The front caster of a 4.3 kg cleaning robot needs an axle for its small plastic wheel.

Positions are from the wheel's middle, along its axis:
- The wheel is 16 mm wide. Its bore is 3.3 mm at the ends and 3.16 mm in the middle, and it must turn freely.
- Two acetal cheeks of the fork carry the axle, from 8.35 to 10.75 mm on each side, with holes of 2.96 mm.
- An outer skirt starts at about 15 mm, with holes of the same size. The axle enters through one of them and should end up inside the skirt.
- Worst load: the robot's whole weight, 42 N.
- It must not creep out or turn in the fork.
- Wet floors and hair.
- 200,000 a year.

A plain 3 mm steel pin does the job. The bore is narrowest in the middle, so I take the load there: 42 N over 19.1 mm between the cheeks' centres gives 200 N mm, or 76 MPa, which soft C10C bears easily. The cheeks see 21 / (3 × 2.4) = 2.9 MPa.

At 24 mm long, the pin reaches 1.25 mm past each cheek and stays inside the skirt. It is 0.04 mm larger than the fork's holes. Only one end is knurled, from 8.6 to 11.6 mm, and that end goes in last. The smooth part can then pass both cheeks without cutting them, and the knurl bites into the near one and stops the pin from turning.

Both ends have a 0.3 mm chamfer to lead it in. A header cuts and points such pins from wire at high speed; zinc plating keeps off rust.

CAD program (FreeCAD, mm):

```python
"""Caster pin. Its knurl, from z = 8.6 to 11.6, is left out of the model."""

import FreeCAD as App
import Part
from FreeCAD import Vector


def turned(outline):
    """A section (radius, z), given as corners, revolved about Z."""
    points = [Vector(r, 0, z) for r, z in outline]
    section = Part.Face(Part.makePolygon(points + points[:1]))
    return section.revolve(Vector(0, 0, 0), Vector(0, 0, 1), 360)


CASTER_PIN = [(0, -12), (1.2, -12), (1.5, -11.7), (1.5, 11.7), (1.2, 12), (0, 12)]

pin = turned(CASTER_PIN)

result = pin
Part.show(result)
```
